The rear end of a robot's low plinth needs a wall that also serves as the hatch for its battery. Measured from the floor and the robot's upright axis, tabs tapped M4 stand 302 mm behind the axis, 103.5 mm to each side, and 257 mm out at the flanks, 120 mm behind it, all at heights of 52 and 176 mm; the plinth's corners are cut at 45° by 52 mm, a lid ends at 197 mm, and the front wall ends 99 mm behind the axis. The outside carries a bonded rubber safety edge with a 10 mm boot for its lead at 78.5 mm, and a charging block with four 10 mm collars, 70 × 26 mm apart round a height of 135 mm, and two M3 threads 100 mm apart; pushes reach 130 N, the floor clearance is at least 25 mm, and we build 100 a year.

As a hatch, the wall should come away in one piece: a single strip with four 45° bends wraps the rear, both cut corners and part of each flank. Eight M4 screws in 5.5 mm holes hold it, and the wide holes absorb bending error. It starts 101 mm behind the axis, so a 2 mm gap lets each wall seat on its own tabs.

It runs from 30 to 197 mm over the floor. A push of 130 N midway between the rear tabs bows 3 mm sheet by about 0.9 mm; 2 mm sheet would bow 3 mm behind the bonded edge.

The charging block's collars pass 11 mm holes, so its live parts keep clear of the metal, and two 3.4 mm holes take its screws. The boot has its own 10 mm hole.

5052 bends without cracking at an inside radius of 3. The outline's cut edges are broken 0.3, the round holes are drawn as cut, and the wall is powder coated.

The part in build123d (millimetres):

```python
"""Rear skirt."""

import math
from build123d import *

REAR, RIGHT_REAR, RIGHT, RIGHT_FRONT, FRONT, LEFT_FRONT, LEFT, LEFT_REAR = range(0, 360, 45)
HALF = 250  # reach when none is given; every call here gives its own
SKIRT_Z = 30  # ground clearance
EDGE_BREAK = 0.3  # on the cut edges of the panels that a hand meets
CLEAR = {2: 2.2, 2.5: 2.7, 3: 3.4, 4: 4.5, 5: 5.5, 6: 6.6, 8: 9, 12: 13}  # clearance holes
PLINTH_X, PLINTH_L, PLINTH_W, PLINTH_CLIP, SKIRT_T, SKIRT_SEAM = -30, 670, 520, 52, 3, 100
SKIRT_GAP = 2  # between the two skirts, so that each seats on its tabs
PAN_T = 4
PAN_TOP = SKIRT_Z + PAN_T
PILLAR_L = 160
PLATE_T = 3
CHASSIS_Z = PAN_TOP + PILLAR_L
CHASSIS_TOP = CHASSIS_Z + PLATE_T
END_TAB = (82, 125)
LOW_SCREW_Z = SKIRT_Z + 22
HIGH_SCREW_Z = CHASSIS_TOP - 21
BUMPER_Z = 66
BUMPER_H = 25
BOOT_D = 10
DOCK_Z = 135
DOCK_SCREWS = 100
CONTACT_PITCH = 26
CONTACT_SCREWS = 70
COLLAR_D = 10


def face_plane(face, reach=HALF, z=0):
    """On one of the plinth's faces, at its reach from the upright axis: x runs along it, y up, z outward."""
    c, s = math.cos(math.radians(face)), math.sin(math.radians(face))
    return Plane((reach * c, reach * s, z), (-s, c, 0), (c, s, 0))


def on_face(face, along, reach=HALF):
    at = face_plane(face, reach).from_local_coords((along, 0, 0))
    return at.X, at.Y


def plinth_reach(face, inset=0):
    """From the upright axis to one of the plinth's faces."""
    c, s = math.cos(math.radians(face)), math.sin(math.radians(face))
    return (PLINTH_L * abs(c) + PLINTH_W * abs(s)) / 2 - PLINTH_CLIP * min(abs(c), abs(s)) + PLINTH_X * c - inset


def plinth_ends(face, inset=0):
    """Where along it a face of the plinth starts and ends."""
    return [way * (math.sqrt(2) * plinth_reach(face + 45 * way, inset) - plinth_reach(face, inset)) for way in (-1, 1)]


def plinth_corner(face, inset=0):
    return on_face(face, plinth_ends(face, inset)[1], plinth_reach(face, inset))


def grid(pitches, at=(0, 0)):
    """Four points on a rectangle."""
    return [(at[0] + i * pitches[0] / 2, at[1] + j * pitches[1] / 2) for i in (-1, 1) for j in (-1, 1)]


def bent(points, t):
    """Section of a bent sheet. One face runs through the points, the metal lies to their left, inside radius t."""
    p = [Vector(q) for q in points]
    ways = [(b - a).normalized() for a, b in zip(p, p[1:])]
    lefts = [Vector(-w.Y, w.X) for w in ways]
    edges = [Edge.make_line(p[0], p[0] + lefts[0] * t), Edge.make_line(p[-1], p[-1] + lefts[-1] * t)]
    for depth in (0, t):
        at = p[0] + lefts[0] * depth
        for k in range(1, len(p) - 1):
            turn = math.atan2(ways[k - 1].cross(ways[k]).Z, ways[k - 1].dot(ways[k]))
            radius = 2 * t if turn > 0 else -t
            centre = p[k] - ways[k - 1] * radius * math.tan(turn / 2) + lefts[k - 1] * radius
            a, b, c = (centre - n.normalized() * (radius - depth) for n in (lefts[k - 1], lefts[k - 1] + lefts[k], lefts[k]))
            edges += [Edge.make_line(at, a), Edge.make_three_point_arc(a, b, c)]
            at = c
        edges.append(Edge.make_line(at, p[-1] + lefts[-1] * depth))
    return Face(Wire.combine(edges)[0])


def deburred(sheet, t, size):
    """Breaks the outline and the windows of a sheet, on both its faces; size 0 leaves it as cut."""
    if not size:
        return sheet
    normals = {}
    for face in sheet.faces():
        for edge in face.edges():
            if not edge.is_closed and abs(edge.length - t) > 0.01:
                normals.setdefault(edge, []).append(face.normal_at(edge @ 0.5))
    with BuildPart() as part:
        add(sheet.chamfer(size, None, [edge for edge, pair in normals.items() if abs(pair[0].dot(pair[-1])) < 0.1]))
    return part.part


FRONT_SKIRT_SCREWS, REAR_SKIRT_SCREWS = ([(face, along, z) for face, along in ((end, -sum(END_TAB) / 2), (end, sum(END_TAB) / 2), (LEFT, x), (RIGHT, -x)) for z in (LOW_SCREW_Z, HIGH_SCREW_Z)]
                                         for end, x in ((FRONT, SKIRT_SEAM - 20), (REAR, SKIRT_SEAM + 20)))


def screw_place(face, along, z, reach=HALF):
    return face_plane(face, reach, z).location * Pos(along, 0)


def skirt(end, screws):
    """One end of the plinth's wall; z is the height over the floor."""
    way = 1 if end == REAR else -1
    seam = SKIRT_SEAM + way * SKIRT_GAP / 2
    with BuildPart() as part:
        with BuildSketch(Plane.XY.offset(SKIRT_Z)):
            add(bent([(seam, -way * PLINTH_W / 2), *[plinth_corner(end + turn) for turn in (-90, -45, 0, 45)], (seam, way * PLINTH_W / 2)], SKIRT_T))
        extrude(amount=CHASSIS_TOP - SKIRT_Z)
        with Locations(*[screw_place(*screw, plinth_reach(screw[0])) for screw in screws]):
            Hole(CLEAR[5] / 2, 2 * SKIRT_T)
        with Locations(screw_place(end, 0, BUMPER_Z + BUMPER_H / 2, plinth_reach(end))):  # for the boot of the safety edge's lead
            Hole(BOOT_D / 2, 2 * SKIRT_T)
    return part.part


DOCK_TERMINALS, DOCK_INSERTS = grid((CONTACT_SCREWS, CONTACT_PITCH), (0, DOCK_Z)), [(-DOCK_SCREWS / 2, DOCK_Z), (DOCK_SCREWS / 2, DOCK_Z)]
edge = EDGE_BREAK

with BuildPart() as part:
    add(skirt(REAR, REAR_SKIRT_SCREWS))
    with BuildSketch(face_plane(REAR, plinth_reach(REAR))):
        with Locations(*DOCK_TERMINALS):
            Circle(COLLAR_D / 2 + 0.5)
        with Locations(*DOCK_INSERTS):
            Circle(CLEAR[3] / 2)
    extrude(amount=-SKIRT_T, mode=Mode.SUBTRACT)

result = deburred(part.part, SKIRT_T, edge)
```
